An upright panel parts the two columns of drawers in a dresser and props the middle of its top.

Requirements, with y measured back from the case's front edge and z up from its underside:

- Stands on the bottom board at z = 18 and meets the top board at z = 590.
- Both boards have three 8 mm holes, 12 deep, for 8 x 30 dowels along the panel's middle plane, at y = 60, 188 and 316.
- Drawer fronts pass in front of it, their rear faces at y = 21; the back panel's inner face is at y = 375.
- Carries three slides on each face, 350 long, starting at y = 21.5, centred at z = 114, 304 and 494. Screw holes lie 37, 165 and 325 mm behind each slide's front end, at the same places on both faces. The screws are 4 x 13 through 1.2 mm steel.
- Drawer boxes will be sized to the space it leaves.
- Carries about 1,030 N downwards.
- Painted, 120 a year.

The screws decide the thickness. Slides on both faces share the same hole positions, and each screw enters 13 - 1.2 = 11.8 mm. Two of them need 23.6 mm, so 25 mm board keeps their points 1.4 mm apart; in 18 mm they would collide.

MDF is flat, holds these screws and takes paint. The downward load hardly matters: 1,030 N on 25 x 350 mm is 0.12 MPa.

The panel is 350 deep and 572 high. It starts level with the slides, 0.5 mm behind the drawer fronts, and stops 3.5 mm short of the back.

Nine 2.8 mm holes go right through, so one drilling serves both faces and the slides line up. Three 8 mm dowel holes, 20 deep, in each of the upper and lower edges locate it. They end well clear of the slide holes.

The model, in OpenSCAD:

```openscad
// Divider. Stands between the drawer fronts and the back

$fn = 96;

BOARD = 18;
FRONT_H = 188;
GAP = 2;
FRONT_SET = 3;
CASE_H = 2 * BOARD + 3 * FRONT_H + 4 * GAP;
ROWS = [for (row = [2, 1, 0]) BOARD + GAP + FRONT_H / 2 + row * (FRONT_H + GAP)];
DIVIDER_T = 25; // takes slide screws from both faces
DOWEL_YS = [60, 188, 316];
EDGE_BORE = 20;
SLIDE_SCREW = [4, 13, 8, 1.5];
PILOT = [[3, 2], [4, 2.8], [5, 3.5], [6, 4.2]];
DOWEL_D = 8; // diameter, and the drill's
SLIDE_L = 350; // length, shut
SLIDE_CX = [37, 165, 325]; // screw holes of the cabinet rail, back from the front end
SLIDE_SET = 0.5; // behind the drawer front
SLIDE_Y = FRONT_SET + BOARD + SLIDE_SET;
SLIDE_SPOTS = [for (z = ROWS, y = SLIDE_CX) [SLIDE_Y + y, z]];
eps = 0.01;

module slide_pilots() {
    for (spot = SLIDE_SPOTS)
        translate([0, spot[0], spot[1]])
            rotate([0, 90, 0])
                cylinder(d = lookup(SLIDE_SCREW[0], PILOT), h = DIVIDER_T + 2 * eps, center = true);
}

module dowels() {
    for (y = DOWEL_YS, z = [BOARD - eps, CASE_H - BOARD - EDGE_BORE])
        translate([0, y, z])
            cylinder(d = DOWEL_D, h = EDGE_BORE + eps);
}

module divider() {
    difference() {
        translate([-DIVIDER_T / 2, SLIDE_Y, BOARD])
            cube([DIVIDER_T, SLIDE_L, CASE_H - 2 * BOARD]);
        slide_pilots();
        dowels();
    }
}

divider();
```
